The rear of a lifting magnet's housing is closed by a removable cover, which also carries the mains inlet, the battery isolator and the ventilation; 60 are needed a year. The opening is 372 mm wide and 281 mm high; measure from the middle of its lower edge. Two 6 mm pins hang 10 mm down from the roof at x = ±145, 38 mm inside the cover's outer face. Spacers with M5 threads meet the cover's inner face at x = ±163, 15 mm up; their threads begin 7 mm in, behind a 5.4 mm counterbore. The inlet is an IEC C14 with a 27.5 x 32 mm cut-out and screws at ±20 mm. The isolator has a 40 mm barrel with a key, and each of two louvres needs a 92 mm square hole and has a 109 mm frame. Soft foam must seal the edge against rain. Heat and battery gas have to escape. One person takes it off with one tool.

The pins above catch the cover's head, so one person can swing its foot home and fasten it with two screws. It is a pan of 2 mm DC01, laser-cut and folded, 364 x 273 mm, which leaves 4 mm all round for foam. Returns 20 mm deep stiffen it and give the foam a seat. The corners are relieved so that the folds don't collide. This leaves openings about 7 mm square, so the foam needs 8 mm blocks in its corners to keep rain out.

The upper return is 46 mm deep, to reach the pins. Its two slots, 12 x 7.5 mm, allow for their scatter and for swinging the cover home. Below, two M5 threads in the sheet keep waisted screws captive, so they also serve as pulls.

One louvre sits low on one side, centred 90 mm up, and the other high on the opposite side, at 205 mm. Warm air and gas rise and leave at the top while fresh air enters below. The isolator is 190 mm up and the inlet 70 mm up, in the two free corners. The isolator's hole has a notch that stops it turning.

The cover is metal and carries the mains inlet, so without an earth point a loose mains wire could make it live. An M5 stud, 10 mm long, is therefore welded to its inner face, 70 mm up and halfway from the middle to the inlet (x = 50), and wired to the inlet's earth. The stud's flange stays free of paint, so that the wire's lug seats on bare metal.

The part in CadQuery (millimetres):

```python
"""Rear cover."""

import math

import cadquery as cq

BODY_W = 380
DECK = 135  # lower edge of the opening
STEP_W = 4
CLEAR = {3: 3.4, 4: 4.5, 5: 5.5, 6: 6.6, 8: 9, 10: 11, 12: 13.5, 16: 17.5}  # ISO 273 medium
SHEET, BEND_R = 2, 2
FOLD = SHEET + BEND_R  # outside radius of a bend
RELIEF = 3
HOOD_H = 284
HOOD_T = 3
HOOD_W, ROOF = BODY_W - 2 * STEP_W + 2 * HOOD_T, DECK + HOOD_H
INSIDE_W, CEILING = HOOD_W - 2 * HOOD_T, ROOF - HOOD_T
PANEL_RETURN = 20
PANEL_GAP = 4
PANEL_W, PANEL_H, PANEL_MID = INSIDE_W - 2 * PANEL_GAP, CEILING - DECK - 2 * PANEL_GAP, (CEILING - DECK) / 2
HOOK_RETURN = 46
HOOK_BACK = 38
HOOK_X = 145
HOOK_SLOT = (12, 7.5)
FIX_X, FIX_Y = 163, 15  # the cover's screws
INLET_AT, INLET_CUT, INLET_SCREW_X = (100, 70), (27.5, 32), 20  # IEC 60320 C14
ISOLATOR_AT, ISOLATOR_HOLE, ISOLATOR_KEY = (-70, 190), 40.4, (6.3, 3.3)
LOUVRES_AT = ((-80, 90), (80, 205))
LOUVRE_CUT = 92
EARTH_AT, EARTH_D, EARTH_L = (50, 70), 5, 10  # M5 weld stud for the protective earth
EARTH_FLANGE_D, EARTH_FLANGE = 13, 1  # the lug seats on it; keep it free of paint
FIXINGS = [(-FIX_X, FIX_Y), (FIX_X, FIX_Y)]


def fold(at, outward, height, t=SHEET, r=BEND_R):
    """Section of a flange that turns up from a sheet on z = 0; its bend begins at the point given."""
    normal = cq.Vector(*outward).cross(cq.Vector(0, 0, 1))
    s = math.sqrt(0.5)
    return (
        cq.Workplane(cq.Plane(at, outward, normal))
        .moveTo(0, 0)
        .threePointArc(((r + t) * s, (r + t) * (1 - s)), (r + t, r + t))
        .lineTo(r + t, height)
        .lineTo(r, height)
        .lineTo(r, r + t)
        .threePointArc((r * s, r + t - r * s), (0, t))
        .close()
    )


def panel_pan():
    """A face with four returns, which carry the seal; the deep one at the top hooks on. y is the height above the opening's lower edge, and z runs inward from the outer face."""
    half_w, half_h = PANEL_W / 2 - FOLD, PANEL_H / 2 - FOLD
    pan = (
        cq.Workplane("XY", origin=(0, PANEL_MID, 0))
        .rect(2 * half_w, 2 * half_h)
        .extrude(SHEET)
        .edges("|Z")
        .chamfer(RELIEF)
        .cut(cq.Workplane("XY").pushPoints(FIXINGS).circle(5 / 2).extrude(SHEET))  # M5
    )
    for side, depth in ((-1, PANEL_RETURN), (1, HOOK_RETURN)):
        pan = pan.union(
            fold((0, PANEL_MID + side * half_h, 0), (0, side, 0), depth).extrude(half_w - RELIEF, both=True)
        )
        pan = pan.union(
            fold((side * half_w, PANEL_MID, 0), (side, 0, 0), PANEL_RETURN).extrude(half_h - RELIEF, both=True)
        )
    hook_slots = (
        cq.Workplane("XZ")
        .pushPoints([(-HOOK_X, HOOK_BACK), (HOOK_X, HOOK_BACK)])
        .slot2D(*HOOK_SLOT)
        .extrude(-HOOD_H)
    )
    return pan.cut(hook_slots)


def keyed_round(at, d, key):
    """A cutter for a circle with a key of that width and height at its top."""
    top = d / 2 + key[1]
    return (
        cq.Workplane("XY", origin=(*at, 0))
        .circle(d / 2)
        .extrude(SHEET)
        .union(cq.Workplane("XY", origin=(*at, 0)).center(0, top / 2).rect(key[0], top).extrude(SHEET))
    )


inlet = cq.Workplane("XY", origin=(*INLET_AT, 0)).rect(*INLET_CUT).extrude(SHEET).edges("|Z").fillet(2)
inlet_screws = (
    cq.Workplane("XY", origin=(*INLET_AT, 0))
    .pushPoints([(-INLET_SCREW_X, 0), (INLET_SCREW_X, 0)])
    .circle(CLEAR[3] / 2)
    .extrude(SHEET)
)
louvres = (
    cq.Workplane("XY")
    .pushPoints(LOUVRES_AT)
    .rect(LOUVRE_CUT, LOUVRE_CUT)
    .extrude(SHEET)
    .edges("|Z")
    .fillet(1)
)

# earth stud, on the inner face
earth_stud = (
    cq.Workplane("XY", origin=(*EARTH_AT, SHEET))
    .circle(EARTH_FLANGE_D / 2)
    .extrude(EARTH_FLANGE)
    .union(cq.Workplane("XY", origin=(*EARTH_AT, SHEET)).circle(EARTH_D / 2).extrude(EARTH_L))
)

result = (
    panel_pan()
    .cut(inlet)
    .cut(inlet_screws)
    .cut(keyed_round(ISOLATOR_AT, ISOLATOR_HOLE, ISOLATOR_KEY))
    .cut(louvres)
    .union(earth_stud)
)
```
